This crank turns a 6 kV switch and interlocks it with the earthing switch. Radii are from the shaft; angles run anticlockwise from the right, seen from the front, with the switch closed.

- Hub: 42 mm spigot, with a shoulder 22 in front of the cubicle.
- Opening: 60 degrees clockwise. A fixed buffer, 46 across, at radius 92 and 180 degrees, ends both ways.
- Spring: hook of 7 mm wire at radius 75, 279 degrees, 60 in front of the cubicle. It pulls 1400 N inward at most, and up to 51 N m / 0.075 m = 680 N sideways.
- Earthing disc: radius 150, same plane, 256 away at -38.7 degrees. It may turn only while this switch is open.
- Open, the crank must take a padlock, and a 12 mm square key bolt from the left that reaches to radius 132.
- 240 a year.

Crank, interlock and stop all work in one plane, so a single 6 mm plate can do the three jobs. It is a disc of 150 mm radius. While the switch is closed, its rim stands 150 + 150 - 256 = 44 mm in the earthing disc's way. Opening brings a hollow of 152 mm radius to face that disc, which can then turn.

An arc slot, 47.2 mm wide, runs on the buffer and ends the throw both ways. A rim notch 14 wide and 20 deep meets the key bolt only in the open position, and a 10 mm hole near the rim takes the padlock.

The spring's finger is bent forward out of the disc itself. Its foot is 46 mm wide: 680 x 35 / (46 x 6² / 6) = 86 MPa. At the neck's 12 mm all the way down it would be 331 MPa at every throw, too close to the yield of S355. A 5 mm lip keeps the hook on.

The model, in CadQuery:

```python
"""Main handle. Crank, position flag and interlock, welded all round to its hub."""

import math
import cadquery as cq


def about(size, middle=0):
    """The two ends of a size that is centred on middle."""
    return middle - size / 2, middle + size / 2


def polar(radius, angle, centre=(0, 0)):
    return centre[0] + radius * math.cos(math.radians(angle)), centre[1] + radius * math.sin(math.radians(angle))


MAIN_SHAFT, EARTH_SHAFT = (215, 1300), (415, 1140)  # x, z
MAIN_THROW = 60
HUB_PLAY = 0.15
HUB_SPIGOT = 42
DISC_R = 150
DISC_Y = -28
DISC_T = 6
PADLOCK_HOLE, PADLOCK_R, PADLOCK_OFF = 10, 138, 37  # PADLOCK_OFF: degrees from the line between the shafts
KEY_BOLT = 12
KEY_THROW = 20
KEY_PROUD = 5
KEY_PLACES = {"switch": (-DISC_R - KEY_PROUD - 2, 0), "earthing": (DISC_R, 55)}  # the locks' mouths, from their shafts
MAIN_STOP = (92, 180)
MAIN_CRANK = (75, 279)
FINGER_NECK = 12
FINGER_FOOT = 46
FINGER_HEEL = 22
FINGER_HEAD = 5
FINGER_BEND = 10
SWITCH_SPRING_Y = -60
POST_PLAY = 0.6
STOP_BUFFER = (46, 30)
TO_EARTH, SHAFTS_APART = math.degrees(math.atan2(EARTH_SHAFT[1] - MAIN_SHAFT[1], EARTH_SHAFT[0] - MAIN_SHAFT[0])), math.dist(MAIN_SHAFT, EARTH_SHAFT)


def spring_finger(height):
    """Bent up from a plate whose middle is y = 0; the spring's hook lies round its neck at y = -height, and pulls toward -x."""
    inner, outer = about(FINGER_NECK)
    heel, (under, over), tip = inner + FINGER_FOOT, about(-12, -height), -height - 12
    half = DISC_T / 2
    bend = -FINGER_BEND - half
    strip = (
        cq.Workplane("YZ", origin=(inner, 0, 0))
        .moveTo(-half, -FINGER_BEND - DISC_T)
        .lineTo(-half, bend)
        .threePointArc(polar(FINGER_BEND, 45, (bend, bend)), (bend, -half))
        .lineTo(tip, -half)
        .lineTo(tip, half)
        .lineTo(bend, half)
        .threePointArc(polar(FINGER_BEND + DISC_T, 45, (bend, bend)), (half, bend))
        .lineTo(half, -FINGER_BEND - DISC_T)
        .close()
        .extrude(FINGER_FOOT)
    )
    waste = (
        cq.Workplane("XY")
        .polyline([(heel, -FINGER_HEEL), (outer, under), (outer, over), (outer + FINGER_HEAD, over), (outer + FINGER_HEAD, tip), (heel, tip)])
        .close()
        .extrude(half, both=True)
    )
    return strip.cut(waste)


def stop_slot(radius, start, throw, d):
    """Its flanks clear a post of that diameter, and its ends meet it."""
    short = math.degrees((POST_PLAY - 0.1) / radius)
    first, last, middle = start + short, start + throw - short, start + throw / 2
    half = d / 2 + POST_PLAY
    return (
        cq.Workplane("XZ", origin=(0, DISC_Y, 0))
        .moveTo(*polar(radius + half, first))
        .threePointArc(polar(radius + half, middle), polar(radius + half, last))
        .threePointArc(polar(half, last + 90, polar(radius, last)), polar(radius - half, last))
        .threePointArc(polar(radius - half, middle), polar(radius - half, first))
        .threePointArc(polar(half, first - 90, polar(radius, first)), polar(radius + half, first))
        .close()
        .extrude(-DISC_T)
    )


def interlock_disc(post, post_d, throw, other, notch):
    """The other disc's rim turns only while this one's notch faces it, and a padlock round the rim keeps it thrown.
    other, notch: the directions of the other shaft and of the notch."""
    return (
        cq.Workplane("XZ", origin=(0, DISC_Y, 0))
        .circle(DISC_R)
        .extrude(-DISC_T)
        .moveTo(*polar(SHAFTS_APART, notch))
        .circle(DISC_R + 2)
        .cutBlind(-DISC_T)
        .moveTo(*polar(PADLOCK_R, other + throw - PADLOCK_OFF))
        .circle(PADLOCK_HOLE / 2)
        .cutBlind(-DISC_T)
        .cut(stop_slot(*post, throw, post_d))
    )


def key_notch(disc):
    x, z = KEY_PLACES[disc]
    return (
        cq.Workplane("XZ", origin=(x, DISC_Y, z))
        .rect(2 * (KEY_PROUD + KEY_THROW + 2), KEY_BOLT + 2)
        .extrude(-DISC_T)
        .edges("|Y")
        .fillet(1)
    )


(radius, angle), mid = MAIN_CRANK, DISC_Y + DISC_T / 2


def at_crank(part):
    """Moves a part from the origin to the crank's place on the disc."""
    return part.translate((radius, mid, 0)).rotate((0, 0, 0), (0, 1, 0), -angle)


hub_hole = cq.Workplane("XZ", origin=(0, DISC_Y, 0)).circle((HUB_SPIGOT + HUB_PLAY) / 2).extrude(-DISC_T)
finger = spring_finger(mid - SWITCH_SPRING_Y)
low, high = -FINGER_BEND - DISC_T / 2, mid - SWITCH_SPRING_Y + 12
window = (
    cq.Workplane("XY")
    .box(FINGER_FOOT + 3 * DISC_T, DISC_T, high - low)
    .translate(((FINGER_FOOT - FINGER_NECK) / 2, 0, (low + high) / 2))
)

disc = (
    interlock_disc(MAIN_STOP, STOP_BUFFER[0], MAIN_THROW, TO_EARTH, TO_EARTH + MAIN_THROW)
    .cut(hub_hole)
    .cut(key_notch("switch").rotate((0, 0, 0), (0, 1, 0), -MAIN_THROW))
    .cut(at_crank(window))
    .union(at_crank(finger))
)

result = disc
```
